Design the output of a small aircraft servo, from its last gear to the horn. It gives 0.196 N m at stall, with 20 N of side load at the horn. Heights are from the gear's underside. An 8-tooth steel pinion (module 0.3, 20 degrees, shift +0.5) drives it at 3.75:1 on centres of 5.7 mm, with teeth up to 2.7. A 5 x 8 x 2 mm ball bearing has its lower face at 4.35 and must lift off upward with the cover, whose top is at 7.05. The horn has 21 serrations, 4.9 mm across, up to 10.95, and an M2 screw that goes 4 mm deep. From below comes a moulded insert for the sensor shaft, 4.8 mm long and 3.46 mm across, with crush ribs to 3.6. A stop pin with a 1.0 mm shank, 2.7 long, enters radially at 3.45; its head starts at radius 3.75.

Gear, journal and spline in one piece leave no joint to slip at stall. Brass C360 turns, hobs and broaches easily, and takes the load: 196 / 4.5 = 44 N on a 2.7 mm face is about 180 MPa at the tooth root, with a form factor near 0.3. It will bed in if stalled often.

The gear has 30 teeth with a shift of -0.5. Above it a 7.5 mm collar gives the stop pin 2 mm of wall to grip, in a hole 0.015 mm tight. The journal is 4.995 mm, a sliding fit, and the 4.9 mm spline passes through the bearing.

The spline is broached from the outer end and runs out in a groove 4.0 mm across and 0.5 wide. With the M2 hole inside, that is the weakest section, yet it sees only 196 / 11.8 = 17 MPa in torsion. The insert's bore is 3.5 mm and 4.8 deep, and stops 0.67 mm short of the screw's drilling.

The part in CadQuery (millimetres):

```python
"""Output shaft. Last gear, bearing journal and horn spline in one. Origin: the gear's underside; the stop pin points along +x."""

import math
import cadquery as cq

UPPER_SEAM = 15.1  # level with the underside of the tabs
LEAD_IN = 0.3
MODULE = 0.3
WHEEL = (30, -0.5, 9.35, 0.01)
FIRST_FACE, SECOND_FACE, THIRD_FACE, OUTPUT_FACE = 0.5, 0.7, 1.3, 2.7
GEAR_GAP, END_PLAY, THRUST = 0.2, 0.15, 0.1
FIRST_Z = UPPER_SEAM + THRUST
SECOND_Z = FIRST_Z + FIRST_FACE + GEAR_GAP
THIRD_Z = SECOND_Z + SECOND_FACE + GEAR_GAP
OUTPUT_Z = THIRD_Z + THIRD_FACE + GEAR_GAP + END_PLAY  # pushed down, the output still clears the third wheel
PIN_PRESS = 0.015
SPLINE_TEETH, SPLINE_ROOT, SPLINE_LAND = 21, 4.2, 0.15
SPLINE_D, SPLINE_TOP, SPLINE_LONG, SPLINE_CHAMFER = 4.9, 29.4, 3.4, 0.6
RELIEF_D, RELIEF_WIDE = 4.0, 0.5  # run-out under the spline
HORN_THREAD, HORN_PITCH, HORN_DEEP, HORN_DRILLED, HORN_SINK = 2.0, 0.4, 4.0, 5.0, 2.3
BEARING_BORE = 5.0
BEARING_Z = 22.8
JOURNAL_D, SHOULDER_D, COLLAR_D = BEARING_BORE - 0.005, 5.8, 7.5  # the bearing lifts off with the cover
STOP_D = 1.0
STOP_SIDE = 1.5
STOP_Z = OUTPUT_Z + OUTPUT_FACE + STOP_SIDE / 2
COUPLING_D, COUPLING_LONG, COUPLING_MOUTH = 3.5, 4.8, 3.9


def tip_diameter(gear):
    return gear[2]


def tooth_gaps(gear):
    """Plan of all gaps of an involute gear, with the roots that the hob leaves; a tooth stands on +x."""
    teeth, shift, tip, backlash = gear
    alpha = math.radians(20)
    base = MODULE * teeth / 2 * math.cos(alpha)
    root = MODULE * (teeth / 2 - 1.25 + shift)
    rim = tip / 2 + MODULE / 10

    def flank(r, side):
        roll = math.acos(min(base / r, 1))
        tooth = (math.pi / 2 + 2 * shift * math.tan(alpha) - backlash / MODULE) / teeth + math.tan(alpha) - alpha - math.tan(roll) + roll
        half = math.pi / teeth - tooth
        return cq.Vector(r * math.cos(half), side * r * math.sin(half), 0)

    land = MODULE * (math.pi / 4 - 1.25 * math.tan(alpha)) + backlash / 2
    edges = []
    for side in (-1, 1):
        start = flank(base, side)
        edges.append(cq.Edge.makeSpline([flank(base + (rim - base) * k / 4, side) for k in range(5)]))
        edges.append(cq.Edge.makeTangentArc(start, start * -1, cq.Vector(root, side * land, 0)))
    edges.append(cq.Edge.makeLine(cq.Vector(root, -land, 0), cq.Vector(root, land, 0)))
    edges.append(cq.Edge.makeThreePointArc(flank(rim, -1), cq.Vector(rim, 0, 0), flank(rim, 1)))
    gap = cq.Wire.assembleEdges(edges)
    return [gap.rotate(cq.Vector(0, 0, 0), cq.Vector(0, 0, 1), (k + 0.5) * 360 / teeth) for k in range(teeth)]


def spline_outline():
    """Corners of the horn serration; its tips are those of the turned diameter."""
    pitch, land = 2 * math.pi / SPLINE_TEETH, SPLINE_LAND / SPLINE_D
    tooth = ((-land, SPLINE_D / 2 + 0.02), (land, SPLINE_D / 2 + 0.02), (pitch / 2, SPLINE_ROOT / 2))
    return [(r * math.cos(k * pitch + a), r * math.sin(k * pitch + a)) for k in range(SPLINE_TEETH) for a, r in tooth]


top, shoulder = SPLINE_TOP - OUTPUT_Z, BEARING_Z - OUTPUT_Z
foot, journal, gear = top - SPLINE_LONG, JOURNAL_D / 2, tip_diameter(WHEEL) / 2
neck, core = foot - RELIEF_WIDE, HORN_THREAD - HORN_PITCH
shaft = (
    cq.Workplane("XZ")
    .polyline([
        (0, COUPLING_LONG), (COUPLING_D / 2, COUPLING_LONG), (COUPLING_D / 2, (COUPLING_MOUTH - COUPLING_D) / 2), (COUPLING_MOUTH / 2, 0),
        (gear, 0), (gear, OUTPUT_FACE), (COLLAR_D / 2, OUTPUT_FACE), (COLLAR_D / 2, shoulder - THRUST),
        (SHOULDER_D / 2, shoulder - THRUST), (SHOULDER_D / 2, shoulder),
        (journal, shoulder), (journal, neck - LEAD_IN), (SPLINE_D / 2, neck),
        (RELIEF_D / 2, neck), (RELIEF_D / 2, foot), (SPLINE_D / 2, foot),
        (SPLINE_D / 2, top - SPLINE_CHAMFER), (SPLINE_D / 2 - SPLINE_CHAMFER, top),
        (HORN_SINK / 2, top), (HORN_THREAD / 2, top - (HORN_SINK - HORN_THREAD) / 2), (HORN_THREAD / 2, top - HORN_DEEP),
        (core / 2, top - HORN_DEEP), (core / 2, top - HORN_DRILLED), (0, top - HORN_DRILLED - core / 2 / math.tan(math.radians(59))),
    ])
    .close()
    .revolve(360, (0, 0, 0), (0, 1, 0))
)
shaft = shaft.cut(cq.Workplane("XY").newObject(tooth_gaps(WHEEL)).toPending().extrude(OUTPUT_FACE))
shaft = shaft.cut(
    cq.Workplane("XY", origin=(0, 0, foot))
    .circle(SPLINE_D)
    .polyline(spline_outline()).close()
    .extrude(SPLINE_LONG)
)
# hole for the stop pin, through to the coupling
shaft = shaft.cut(
    cq.Workplane("YZ", origin=(0, 0, STOP_Z - OUTPUT_Z))
    .circle((STOP_D - PIN_PRESS) / 2)
    .extrude(COLLAR_D)
)

result = shaft
```
